- Stiffens the wall of a wooden shower bucket where a pivot passes through it. Two a bucket, 3,000 a year.
- Datum: the point where the level pivot axis meets the wall's flat outer face; distances run outward along the axis.
- The wall is cedar with upright grain, 16 mm thick, and leans outward by 6.6° toward the top. The flat is 56 mm wide at the axis and 54 mm wide 50 mm below it.
- The pivot's tail is 10 mm thick. A washer, 34 mm across and 3 mm thick with an 11 mm bore, must sit square to the axis with its inner face at 13.6 mm. It is clamped with about 2 kN.
- A fixed arm's face is at 24.1 mm. The bucket can shift 1.5 mm toward it and turns beside it.
- Worst load: 400 N down on the pivot, 18.5 mm outside the washer's inner face.
- Often wet.

With the wall alone the pivot would have 16 mm of soft wood to hold it. A 16 mm pad about doubles that. It is cedar with its grain up the wall, so both pieces swell alike, and it is glued on.

At 90 × 50 mm it stays within the flat. The glue carries 400 / 4,500 = 0.09 MPa in shear.

Because the wall leans, the pad's top comes closest to the arm. With this length and thickness 3.1 mm remains there, or 1.6 mm when the bucket has shifted over.

The washer needs a seat square to the level axis, so the bore and its 36 mm counterbore are tilted by 6.6° to the pad's face. Across that seat the face rises and falls by 2.1 mm. A depth of 2.5 mm at the middle therefore gives the washer a full ring of wood. Its pressure is 2,000 / 813 = 2.5 MPa. The worst load tilts the washer and, with the ring's section modulus of 3,816 mm³, adds 400 × 18.5 / 3,816 = 1.9 MPa at one edge, 4.4 MPa in all. Wet cedar bears about 1.7 MPa across the grain over a broad area, and timber practice allows three times that under a washer, 5.1 MPa. So the seat holds, with little to spare.

The blank is sawn, its outer edges get 2.5 mm chamfers, and the 10.2 mm hole and seat are bored in tilted jaws before lacquering.

The model, in FreeCAD:

```python
"""Pad.

The origin is where the pivot axis meets the pad's outer face, 16.1 mm out from the brief's datum.
x runs up the wall, z square out of it.
"""

import FreeCAD as App
import Part
from FreeCAD import Vector
from math import atan, cos, degrees, radians

STAVES = 18
RIM_D = 360
FOOT_D = 280
HEIGHT = 340
PAD_L, PAD_W, PAD_T, PAD_CHAMFER = 90, 50, 16, 2.5
TAIL_HOLE = 10.2
SPOT_D, SPOT_DEEP = 36, 2.5  # the washer's seat, square to the pivot axis
PITCH = 360 / STAVES
HALF = radians(PITCH / 2)
FLARE = (RIM_D - FOOT_D) / 2 / HEIGHT
TAPER = atan(FLARE * cos(HALF))

spot = Part.makeCylinder(SPOT_D / 2, PAD_T, Vector(0, 0, -SPOT_DEEP))
hole = Part.makeCylinder(TAIL_HOLE / 2, 2 * PAD_T, Vector(0, 0, -2 * PAD_T)).fuse(spot)
hole.rotate(Vector(0, 0, 0), Vector(0, 1, 0), degrees(TAPER))

pad = Part.makeBox(PAD_L, PAD_W, PAD_T, Vector(-PAD_L / 2, -PAD_W / 2, -PAD_T))
top_edges = [e for e in pad.Edges if e.BoundBox.ZMin > -PAD_T / 2]
pad = pad.makeChamfer(PAD_CHAMFER, top_edges).cut(hole)

result = pad
Part.show(result)
```
